This part ties a 0.5 kW servo motor to its machine and holds the shaft's front bearing. Depths (mm) count from the mounting face into the motor.

- Machine: flange 130 square, corners on a 165 circle; pilot 110 h7, 3 high; four M8 screws on a 145 circle, on the diagonals.
- Bearing: 68 outside, from 6 to 24 deep; 2.0 kN radial, 490 N axially inward, 590 N outward through the cap.
- Bearing cap: 87.6 disc seated at 4.5; four M4 screws on a 76 circle, on the diagonals.
- Frame: joint at 17.5. Its 124.2 spigot with O-ring reaches forward to 11.5. Four M5 threads on a 138 circle, 30° clockwise of each side's middle from the front. Screw heads stay below the mounting face.
- Coil heads, radii 39.8 to 56.4: they start 18 deep within radius 43, 15 deep beyond. Rotor: 26.5.
- Coolant outside. 20,000 a year.

The flange has to carry the bearing's 2.0 kN with little depth to spare, and 20,000 a year justify a die. The shield is die cast in A380, then turned and drilled.

The bearing seat is a boss 76 mm across, a 4 mm wall round the ring. It dips inside the coil heads, 1.5 mm clear of them. Its shoulder, 1.5 mm thick, takes the inward thrust at about 1.5 MPa in shear. Eight ribs, 4 mm thick at their crests, tie the boss to the rim. The inside steps with the outside, so the wall is 4.4 mm under the mounting face and 4.8 mm under the cap's recess.

Four notches in the flange's edges, 12.6 mm wide and 8 mm deep, sink the M5 heads. They open to the front, along the die's travel, and taper at 3°, so the die forms them without a cutter. The M4 threads end blind in bosses. Hollows beside the mounting holes and in the corners keep thick spots out of the casting.

CAD program (build123d, mm):

```python
"""Front shield. z = 0 is the mounting face and z runs out of the motor, so the brief's depths are negative here."""

import functools
import math
from build123d import *

Z_FRAME_FRONT = -17.5
STOCK = 0.4  # left on cast faces that are machined
LEAD_IN = 0.5
CORNER = 0.4  # turned inside corners
CORE_DRAFT = 1.6
BOSS_DRAFT = 2
CAST_FILLET = 1.5
ROOT_R = 0.8
FLANGE = 130
FLANGE_T = 12
FLANGE_CORNER_D = 165
FLANGE_DRAFT = 1
MOUNT_PCD = 145
MOUNT_D = 9
PILOT_D = 109.98
PILOT_H = 3
NOTCH_W = 12.6
NOTCH_DEPTH = 8
NOTCH_DRAFT = 3  # the die's halves shut on each other beside the notch at this angle
SHELL_D = 128
PAD_W = 83
PAD_ROOT_R = 4
PAD_EDGE_R = 1.5
NECK_ACROSS = 128.8
NECK_DRAFT = 2
TIE_PCD = 138
TIE_ANGLE = 60
TIE_HOLE = 5.5
CAP_RECESS_D = 88
Z_CAP_SEAT = -4.5
CAP_PCD = 76
CAP_THREAD = 8.6
FRONT_BEARING = (28, 68, 18, 39.5, 59)  # 63/28, C 26.7 kN
Z_FRONT_BEARING = -6
Z_FRONT_SHOULDER = Z_FRONT_BEARING - FRONT_BEARING[2]
SPIGOT_D = 124.2  # the frame's spigots are finished with the stator in, which swells them by 0.08
SPIGOT_L = 6
SPIGOT_AIR = 0.3
FRONT_BOSS_D = 76
FRONT_SHOULDER_D = 60
FRONT_SHOULDER_T = 1.5
FRONT_STEP_D = 95
Z_FRONT_WALL = -9.3
Z_PILOT_WALL = -4.4
CAP_BOSS_D = 8
CAP_BOSS_R = 2
Z_CAP_BOSS = -16
FRONT_RIBS = 8
RIB_T = 4
RIB_DRAFT = 3
Z_FRONT_RIB = -10.9
CORING_PCD = 134.4  # hollows in the corners of the pads
CORING_ANGLES = {"shield": 31, "frame": 32.5}
CORING = (11, 6)
CORING_FLOOR = 3.5
FLANGE_CORING = (9, 4)  # and beside the mounting holes
FLANGE_CORING_AT = (58, 44)
PITCH = {3: 0.5, 4: 0.7, 5: 0.8, 6: 1, 8: 1.25}
DRILL_PAST = {3: 1, 4: 1.3, 5: 2.4, 8: 4}  # tap drill beyond the thread
DRILL_POINT = 140


def polar(radius, angle):
    return radius * math.cos(math.radians(angle)), radius * math.sin(math.radians(angle))


def ring_of(pcd, count, start):
    return [polar(pcd / 2, start + 360 * k / count) for k in range(count)]


def lean(length, draft):
    return abs(length) * math.tan(math.radians(draft))


def forward(z):
    return Plane.XY.offset(z)


def rearward(z):
    return Plane((0, 0, z), x_dir=(1, 0, 0), z_dir=(0, 0, -1))


MOUNT_HOLES = ring_of(MOUNT_PCD, 4, 45)
TIE_HOLES = ring_of(TIE_PCD, 4, TIE_ANGLE)
CAP_HOLES = ring_of(CAP_PCD, 4, 45)


def outline(points):
    """A closed sketch through (u, v) or (u, v, corner radius)."""
    with BuildSketch() as sketch:
        Polygon(*[p[:2] for p in points], align=None)
        for u, v, radius in (p for p in points if len(p) == 3):
            fillet(sketch.vertices().sort_by_distance((u, v, 0))[0], radius)
    return sketch.sketch


def section(points):
    """Half of a round shape, through (r, z) or (r, z, corner radius)."""
    return Plane.XZ * outline(points)


def cut_section(path, z):
    """What a lathe takes off between a path and the height z."""
    return section([*path, (path[-1][0], z), (path[0][0], z)])


def bore_section(path):
    """What a lathe takes out between a path and the axis."""
    return section([*path, (0, path[-1][1]), (0, path[0][1])])


def tapped(d, depth):
    """A blind tapped hole that runs from z = 0 downward."""
    core, end = (d - PITCH[d]) / 2, depth + DRILL_PAST[d]
    with BuildPart() as hole:
        revolve(section([(0, 0), (d / 2, 0), (d / 2, -depth), (core, -depth), (core, -end), (0, -end - lean(core, 90 - DRILL_POINT / 2))]), Axis.Z)
    return hole.part


def body_outline(across):
    with BuildSketch() as sketch:
        Circle(SHELL_D / 2)
        Rectangle(across, PAD_W)
        Rectangle(PAD_W, across)
        fillet([v for v in sketch.vertices() if abs(math.hypot(v.X, v.Y) - SHELL_D / 2) < 0.01], PAD_ROOT_R)
        fillet([v for v in sketch.vertices() if abs(max(abs(v.X), abs(v.Y)) - across / 2) < 0.01], PAD_EDGE_R)
    return sketch.sketch


def pocket(sketch, plane, depth, draft, radius):
    """A drafted hollow that starts in a plane and has a rounded floor."""
    with BuildPart() as hollow:
        extrude(plane * sketch, amount=depth, taper=draft)
        fillet(hollow.edges().group_by(Axis(plane.origin, plane.z_dir))[-1], radius)
    return hollow.part


def rib(plane, r_from, r_to, height):
    """A drafted rib along +x, with fillets at its root."""
    top, foot = RIB_T / 2, RIB_T / 2 + lean(height, RIB_DRAFT)
    side = [(foot + ROOT_R + 0.1, -0.3), (foot + ROOT_R + 0.1, 0), (foot, 0, ROOT_R), (top, height, ROOT_R)]
    with BuildPart() as web:
        extrude(Plane.YZ.offset(r_from) * outline([*side, *[(-u, *rest) for u, *rest in side[::-1]]]), amount=r_to - r_from, dir=(1, 0, 0))
    return plane * web.part


def corings(plane, depth):
    """The hollows in a shield's four corners that have no screw."""
    with BuildSketch() as mouths:
        with PolarLocations(CORING_PCD / 2, 4, CORING_ANGLES["shield"] * plane.z_dir.Z):
            SlotOverall(*CORING, rotation=90)
    return pocket(mouths.sketch, plane, depth, BOSS_DRAFT, ROOT_R)


def core_pin(plane, d, depth):
    """A cored hole."""
    with BuildPart() as pin:
        revolve(section([(0, 0), (d / 2, 0), (d / 2 - lean(depth, BOSS_DRAFT), depth, 0.6), (0, depth)]), Axis.Z)
    return plane * pin.part


def slot_outline(length, width):
    with BuildSketch() as sketch:
        SlotOverall(length, width)
    return sketch.sketch


def notch_outline(at, width):
    """A slot with a round end that opens toward +x."""
    return Pos(at + width / 2, 0) * slot_outline(2 * width, width)


def boss(plane, d, height, root=ROOT_R, crown=None):
    """A drafted round boss with a fillet at its root."""
    r, edge = d / 2 + lean(height, BOSS_DRAFT), (d / 2, height, crown) if crown else (d / 2, height)
    with BuildPart() as stud:
        revolve(section([(0, -0.5), (r + root + 0.1, -0.5), (r + root + 0.1, 0), (r, 0, root), edge, (0, height)]), Axis.Z)
    return plane * stud.part


def recess_path(d, z_joint, way):
    """The seat for a spigot."""
    r, floor = d / 2, z_joint + way * (SPIGOT_L + SPIGOT_AIR)
    return [(r + 0.6, z_joint - way * 0.8), (r, z_joint + way * 0.8), (r, floor, CORNER), (r - 1.5, floor)]


FRONT_FACE_PATH = [(CAP_RECESS_D / 2 - 2, PILOT_H), (PILOT_D / 2 - LEAD_IN, PILOT_H), (PILOT_D / 2, PILOT_H - LEAD_IN), (PILOT_D / 2, 0, CORNER), (FLANGE_CORNER_D / 2 + 1, 0)]
FRONT_BORE_PATH = [
    (CAP_RECESS_D / 2 + 1.3, PILOT_H + 1), (CAP_RECESS_D / 2, PILOT_H - 0.3), (CAP_RECESS_D / 2, Z_CAP_SEAT, CORNER),
    (FRONT_BEARING[1] / 2 + LEAD_IN, Z_CAP_SEAT), (FRONT_BEARING[1] / 2, Z_CAP_SEAT - LEAD_IN),
    (FRONT_BEARING[1] / 2, Z_FRONT_SHOULDER, CORNER), (FRONT_SHOULDER_D / 2 - 1, Z_FRONT_SHOULDER),
]
FRONT_JOINT_PATH = [(SPIGOT_D / 2 - 2, Z_FRAME_FRONT), (FLANGE_CORNER_D / 2 - 4, Z_FRAME_FRONT)]
Z_FRONT_BOSS = Z_FRONT_SHOULDER - FRONT_SHOULDER_T


def screw_notches():
    """In the flange's edges, for the heads of the housing screws."""
    notch = pocket(notch_outline(0, NOTCH_W), rearward(STOCK), NOTCH_DEPTH + STOCK, NOTCH_DRAFT, 0.8)
    return [Location((x, y, 0), 90 * (k + 1)) * notch for k, (x, y) in enumerate(TIE_HOLES)]


@functools.cache
def front_shield_casting():
    z_joint = Z_FRAME_FRONT - STOCK
    r_shell, r_step, r_boss = SPIGOT_D / 2 - STOCK, FRONT_STEP_D / 2, FRONT_BOSS_D / 2
    r_recess, r_seat, r_shoulder = CAP_RECESS_D / 2 - STOCK, FRONT_BEARING[1] / 2 - STOCK + 0.1, FRONT_SHOULDER_D / 2
    with BuildPart() as shield:
        with BuildSketch(rearward(STOCK)):
            Rectangle(FLANGE, FLANGE)
            Circle(FLANGE_CORNER_D / 2, mode=Mode.INTERSECT)
        extrude(amount=FLANGE_T + STOCK, taper=FLANGE_DRAFT)
        extrude(rearward(-FLANGE_T) * body_outline(NECK_ACROSS), amount=-FLANGE_T - Z_FRAME_FRONT + STOCK, taper=NECK_DRAFT)
        add(boss(forward(STOCK), PILOT_D + 2 * STOCK, PILOT_H))
        # Room for the coil ends, bearing boss, ribs, screw bosses and cored holes
        revolve(section([
            (0, z_joint), (r_shell, z_joint), (r_shell - lean(z_joint - Z_PILOT_WALL, BOSS_DRAFT), Z_PILOT_WALL, ROOT_R),
            (r_step + lean(Z_FRONT_WALL - Z_PILOT_WALL, RIB_DRAFT), Z_PILOT_WALL, ROOT_R), (r_step, Z_FRONT_WALL, CAST_FILLET), (0, Z_FRONT_WALL),
        ]), Axis.Z, mode=Mode.SUBTRACT)
        add(boss(rearward(Z_FRONT_WALL), FRONT_BOSS_D, Z_FRONT_WALL - Z_FRONT_BOSS))
        with PolarLocations(0, FRONT_RIBS):
            add(rib(rearward(Z_PILOT_WALL), r_boss - 1, r_shell, Z_PILOT_WALL - Z_FRONT_RIB))
        with Locations(*CAP_HOLES):
            add(boss(rearward(Z_FRONT_WALL), CAP_BOSS_D, Z_FRONT_WALL - Z_CAP_BOSS, crown=CAP_BOSS_R))
            add(core_pin(rearward(Z_CAP_SEAT + STOCK), 4 - PITCH[4] - 0.2, CAP_THREAD), mode=Mode.SUBTRACT)
        add(corings(forward(z_joint), -CORING_FLOOR - z_joint), mode=Mode.SUBTRACT)
        hollow = pocket(Pos(FLANGE_CORING_AT) * slot_outline(*FLANGE_CORING), forward(-FLANGE_T), FLANGE_T - CORING_FLOOR, BOSS_DRAFT, ROOT_R)
        with PolarLocations(0, 4):
            add([hollow, hollow.mirror(Plane.XZ)], mode=Mode.SUBTRACT)
        with Locations(*TIE_HOLES):
            add(core_pin(forward(z_joint), TIE_HOLE - STOCK, -NOTCH_DEPTH - 1.5 - z_joint), mode=Mode.SUBTRACT)
        with Locations(*MOUNT_HOLES):
            add(core_pin(forward(-FLANGE_T), MOUNT_D - STOCK, FLANGE_T - 1), mode=Mode.SUBTRACT)
        # Cored recess and bearing seat
        revolve(bore_section([
            (r_recess, PILOT_H + STOCK), (r_recess - lean(PILOT_H - Z_CAP_SEAT, BOSS_DRAFT), Z_CAP_SEAT + STOCK, 1),
            (r_seat, Z_CAP_SEAT + STOCK), (r_seat - lean(Z_FRONT_SHOULDER - Z_CAP_SEAT, CORE_DRAFT), Z_FRONT_SHOULDER + STOCK, 1),
            (r_shoulder + 0.2, Z_FRONT_SHOULDER + STOCK), (r_shoulder, Z_FRONT_BOSS),
        ]), Axis.Z, mode=Mode.SUBTRACT)
        add(screw_notches(), mode=Mode.SUBTRACT)
    return shield.part


with BuildPart() as shield:
    add(front_shield_casting())
    revolve(cut_section(FRONT_FACE_PATH, PILOT_H + 2), Axis.Z, mode=Mode.SUBTRACT)
    revolve(bore_section(FRONT_BORE_PATH), Axis.Z, mode=Mode.SUBTRACT)
    revolve(cut_section(FRONT_JOINT_PATH, Z_FRONT_BOSS), Axis.Z, mode=Mode.SUBTRACT)
    revolve(section([*recess_path(SPIGOT_D, Z_FRAME_FRONT, 1), (SPIGOT_D / 2 - 1.5, Z_FRAME_FRONT - 0.8)]), Axis.Z, mode=Mode.SUBTRACT)
    with Locations(*MOUNT_HOLES):
        Hole(MOUNT_D / 2)
    with Locations(*TIE_HOLES):
        Hole(TIE_HOLE / 2)
    with Locations(*[(x, y, Z_CAP_SEAT) for x, y in CAP_HOLES]):
        add(tapped(4, CAP_THREAD), mode=Mode.SUBTRACT)

result = shield.part
```
